One hand must unlatch and open this laboratory oven's door: the user turns a lever by 30° and pulls.

- Datum: the spindle's axis and the door's outer face.
- Spindle: steel, 12 mm in diameter, ending 30 mm in front of the door. Four flats, 9 mm across, run from 6 to 18 mm in front. The handle must turn the spindle and also pull it outward.
- Door skin: 1 mm sheet with a 16.5 mm hole on the axis. The handle steadies the spindle in this hole.
- The latch resists with up to 680 N·mm. Turning should take far less than the 50 N allowed.
- The closed door may be tugged with 150 N, taken at 80 mm below the axis.
- Fingers must fit between grip and door.
- The door's face can reach 70 °C.
- We build 1,500 ovens a year, each with one handle.

I mould the handle in PA6-GF30 round the spindle. The plastic fills the four flats, so it drives the spindle, and the flats' ends carry the outward pull without a screw.

The grip hangs to about 105 mm below the axis. With the hand at 80 mm, turning takes 680/80 = 8.5 N. Behind the grip are 30 to 36 mm, and 32 mm where the hand pulls. Fingers are up to about 20 mm thick, so they fit there and stay clear of a door at up to 70 °C. A hub 16 mm lower would leave only 14 to 20 mm, where fingers jam or lie against the hot door.

So tall a hub needs a longer spindle, or the boss would end in a solid lump of plastic. I ask the spindle's designer to let it end 46 mm in front of the door instead of 30 mm; its flats stay where they are.

Solid plastic this thick would sink and cool slowly, so hub and grip are hollow toward the door, with walls mostly 2.5 mm thick. Two 1.9 mm ribs run along the grip. Near the hub, the 150 N tug acts on a 59 mm arm and a section modulus of about 180 mm³: some 50 MPa, which glass-filled PA6 carries. In the hub, the tug's 150 × 80 = 12,000 N·mm must pass to the boss round the spindle. The 2.5 mm roof alone, reckoned as a plate clamped round the boss, would bend at roughly 90 MPa, too much for this plastic when the door warms it. So the two ribs run on through the hub to the boss, 24 mm deep. Their draft thins them to 1.4 mm at the free edge; even at that width throughout, and without the roof's help, their 2 × 1.4 × 24²/6 = 269 mm³ carry the tug there at 12,000/269 = 45 MPa, no more than in the grip.

A 16 mm boss round the spindle runs in the door's 16.5 mm hole. The rest of the hub stays 0.5 mm off the door, so it doesn't scrape the paint. The hub's face toward the grip leans a little over 3°, so that the mould halves can part there.

The model, in build123d, has the spindle at the length I ask for.

```python
"""Handle."""

from build123d import *

T = 1
HANDLE_L = 106
HANDLE_H = 49
HANDLE_WALL = 2.5
CASE_H = 44
CATCH_T = 3
CATCH_Z = -42.8
CASE_BACK, SPINDLE_D, SPINDLE_TIP = -T - CASE_H, 12, HANDLE_H - 3
SPINDLE_END = CASE_BACK - 3
SPINDLE_JOURNAL, SPINDLE_HEAD = [(3.45, SPINDLE_END), (3.95, SPINDLE_END + 0.5), (3.95, CATCH_Z), (SPINDLE_D / 2, CATCH_Z)], [(5.5, SPINDLE_TIP), (SPINDLE_D / 2, SPINDLE_TIP - 0.5)]
SPINDLE_GROOVE, SPINDLE_FLATS = (6, CASE_BACK - 0.85, CASE_BACK - 0.05), [(CATCH_Z - 2, CATCH_Z + CATCH_T + 0.2, 4.5), (6, 18, 4.5)]
RIGHT, LEFT, BACK, FRONT, UP, DOWN = (Vector(v) for v in [(1, 0, 0), (-1, 0, 0), (0, 1, 0), (0, -1, 0), (0, 0, 1), (0, 0, -1)])
ON = (Align.CENTER, Align.CENTER, Align.MIN)
CUT = Mode.SUBTRACT


def at(way, x, y, z):
    """An upright place whose z axis points that way."""
    return Plane((x, y, z), x_dir=RIGHT if way.Z else UP.cross(way), z_dir=way).location


def block(low, high, mode=Mode.ADD):
    with Locations(low):
        Box(*(Vector(high) - Vector(low)), align=Align.MIN, mode=mode)


def turned(*outline, mode=Mode.ADD):
    """Revolves an outline of (radius, z) about the z axis."""
    with BuildPart() as ring:
        with BuildSketch(Plane.XZ):
            Polygon(*outline, align=None)
        revolve(axis=Axis.Z)
    add(ring.part, mode=mode)


def groove(d, low, high):
    turned((d / 2, low), (20, low), (20, high), (d / 2, high), mode=CUT)


def flats(spans, *ways):
    for low, high, height in spans:
        with Locations(*[at(way, *(way * height + UP * (low + high) / 2)) for way in ways]):
            Box(20, high - low, 10, align=ON, mode=CUT)


def handle_body(inset):
    """The handle less so much of its wall, solid down to the door."""
    with BuildPart() as body:
        with BuildSketch() as outline:
            Polygon((11, 20), (-11, 20), (-14, 8), (-14, -17), (-11, -HANDLE_L), (11, -HANDLE_L), (14, -17), (14, 8), align=None)
            if inset:
                offset(amount=-inset, kind=Kind.INTERSECTION)
            fillet(outline.vertices(), 5 - inset)
        extrude(amount=HANDLE_H + 1, taper=2)
        with BuildSketch(Plane.YZ):
            crown = [(22, HANDLE_H - 9), (13, HANDLE_H), (-12, HANDLE_H), (-18, HANDLE_H - 3), (10 - HANDLE_L, HANDLE_H - 9), (-1 - HANDLE_L, HANDLE_H - 14)]
            Polygon(*[(y, z - inset) for y, z in crown], (-1 - HANDLE_L, 0), (22, 0), align=None)
        extrude(amount=20, both=True, mode=Mode.INTERSECT)
    return body.part


def handle_gap():
    """Room for the fingers, between grip and door."""
    with BuildPart() as gap:
        with BuildSketch(Plane.YZ):
            Polygon((-17, -20), (-17, 0), (-19, HANDLE_H - 16), (-21, HANDLE_H - 13), (-HANDLE_L - 5, HANDLE_H - 19), (-HANDLE_L - 9, -20), align=None)
        extrude(amount=60, both=True)
    return gap.part


def make_spindle():  # one square is moulded into the handle, the other drives the catch
    with BuildPart() as spindle:
        turned((0, SPINDLE_END), *SPINDLE_JOURNAL, *SPINDLE_HEAD[::-1], (0, SPINDLE_TIP))
        groove(*SPINDLE_GROOVE)
        flats(SPINDLE_FLATS, RIGHT, LEFT, FRONT, BACK)
    return spindle.part


with BuildPart() as handle:
    add(handle_body(0))
    add(handle_body(HANDLE_WALL), mode=CUT)
    with BuildSketch(Plane.YZ):  # the hub's lower wall
        Polygon((-19, 0), (-15, 0), (-14.5, HANDLE_H - 3), (-19.5, HANDLE_H - 3.5), align=None)
    extrude(amount=12, both=True)
    with BuildSketch(Plane.XY.offset(HANDLE_H)):  # ribs from the boss through the hub and along the grip
        with GridLocations(8, 0, 2, 1), Locations((0, -51.5)):
            Rectangle(1.9, 91)
    add(extrude(amount=-24, taper=0.6, mode=Mode.PRIVATE) & handle_body(1))
    add(handle_gap(), mode=CUT)
    block((-20, -25, 0), (20, 25, 0.5), CUT)
    turned((0, -3), (7.7, -3), (8, -2), (8, 0), (8.3, HANDLE_H - 2), (0, HANDLE_H - 2))  # runs in the door's skin
    add(make_spindle(), mode=CUT)

result = handle.part
```
